The wearer of a toy hand presses a paddle with the thumb, and a lever turns that into a pull on a rod. This is the lever's main plate. Coordinates are (x toward the paddle, y up) in mm from the pivot.

- Pivot at (0, 0) and rod rivet at (-38.7, -32.5): both 6 mm barrels that must turn with the plate. Their keys reach 4 mm from the centre and are 1.6 mm wide.
- Two 2 mm plates lie against this one from pivot to paddle. They don't reach the rod.
- The paddle is two 3 mm plates with a slot 12.2 mm high. They sit square across the lever from x = 38 to 44, and a 1.5 mm square band must hold them there.
- The thumb presses downward at x = 41 with 15 N, or 50 N in abuse.
- The swing is 32°, free of obstacles.
- Yearly quantity: 20,000. Assembled by hand, without glue.

Beyond the pivot this plate carries the rod's load alone, so it is 3 mm plywood, laser-cut in one piece from rod rivet to paddle.

The worst moment is at the pivot: 50 N x 41 mm = 2,050 N mm. The arm to the rod is 14 mm wide. Less the 6.3 mm hole, its section modulus is about 89 mm³, which gives 23 MPa. In normal use it is 7 MPa. Both holes have keyways, so the rivets turn with the lever and wear in the parts beside it.

Toward the paddle the plate widens to 16.5 mm and then steps down to a 12 mm neck. The step is the shoulder that the paddle plates rest on. Right behind them the neck is notched to 10.5 mm for 1.5 mm of length, where the band sits. The full 12 mm width beyond the notch keeps the band in place, and the tip runs on to 56 mm.

The model, in OpenSCAD:

```openscad
// Thumb lever.

$fn = 96;

THICK = 3;
RUN = 0.3;  // pin or rivet in a cut hole
TAB_HEAD = 1.5;
TAB_NOTCH = 0.75;
BAND = 1.5;  // square section of the yellow bands
ROUND = 1;
RIVET_BARREL = 6;
RIVET_KEY = [4, 1.6, 1.7];  // reach, width and length of the key under the head: a rivet turns with this plate
ARM = 50.5;
ARM_TURN = -140;
THUMB_HUB = 7;
PADDLE_SEAT = 38;
PADDLE_NECK = 12;
LEVER_TIP = 56;
THUMB_LEVER = [
    [0, -THUMB_HUB], [9, -4.5, 8], [24, -5, 20], [PADDLE_SEAT, -8],
    [PADDLE_SEAT, 8.5], [10, 9.5, 30], [0, THUMB_HUB]
];
RIVET_HOLE = (RIVET_BARREL + RUN) / 2;
ARC_STEPS = 24;  // segments in each rounded corner

thickness = THICK;
with_arm = true;

function polar(radius, angle) = radius * [cos(angle), sin(angle)];

function unit(v) = v / norm(v);

function xy(c) = [c[0], c[1]];

// The whole outline of a half that starts and ends on the y axis.
function mirrored(half) =
    let (side = [for (c = half) if (c[0] != 0) c])
    concat(side, [
        for (i = [len(side) - 1 : -1 : 0])
            let (c = side[i])
            len(c) == 3 ? [-c[0], c[1], c[2]] : [-c[0], c[1]]
    ]);

// Points of the arc that rounds corner p between its neighbours a and b.
function corner_arc(a, p, b, radius) =
    let (
        u = unit(a - p),
        v = unit(b - p),
        half = acos(u * v) / 2,
        centre = p + unit(u + v) * radius / sin(half),
        first = p + u * radius / tan(half) - centre,
        start = atan2(first[1], first[0]),
        sweep = -sign(cross(u, v)) * (180 - 2 * half)
    )
    [for (i = [0 : ARC_STEPS]) centre + polar(radius, start + sweep * i / ARC_STEPS)];

// A polygon of [x, y] corners; a third number is the radius of the corner.
module outline(corners) {
    n = len(corners);
    polygon([
        for (i = [0 : n - 1])
            let (c = corners[i])
            each (len(c) == 3
                ? corner_arc(xy(corners[(i + n - 1) % n]), xy(c), xy(corners[(i + 1) % n]), c[2])
                : [c])
    ]);
}

// A tab along +y that passes `through`, then has a neck for the band and a rounded head.
module tab(length, through, head = TAB_HEAD) {
    half = length / 2;
    neck = length / 2 - TAB_NOTCH;
    top = through + BAND;
    outline(mirrored([
        [half, -0.5], [half, through], [neck, through], [neck, top],
        [half, top], [half, top + head, ROUND]
    ]));
}

// The hole for a rivet, with the way for its key.
module keyed_hole(position) {
    key_width = RIVET_KEY[1] + RUN;
    translate(position) {
        circle(RIVET_HOLE);
        translate([0, -key_width / 2])
            square([RIVET_KEY[0] + RUN, key_width]);
    }
}

// A round-ended bar between two points.
module bar(a, b, radius) {
    hull() {
        translate(a) circle(radius);
        translate(b) circle(radius);
    }
}

linear_extrude(height = thickness)
    difference() {
        union() {
            outline(THUMB_LEVER);
            circle(THUMB_HUB);
            translate([PADDLE_SEAT, 0])
                rotate(-90)
                    tab(PADDLE_NECK, 2 * THICK);
            tip = PADDLE_SEAT + 2 * THICK + BAND;
            outline([
                [tip, -PADDLE_NECK / 2], [LEVER_TIP, -PADDLE_NECK / 2, 2],
                [LEVER_TIP, PADDLE_NECK / 2, 2], [tip, PADDLE_NECK / 2]
            ]);
            if (with_arm)
                bar([0, 0], polar(ARM, ARM_TURN), THUMB_HUB);
        }
        if (with_arm)
            keyed_hole(polar(ARM, ARM_TURN));
        keyed_hole([0, 0]);
    }
```
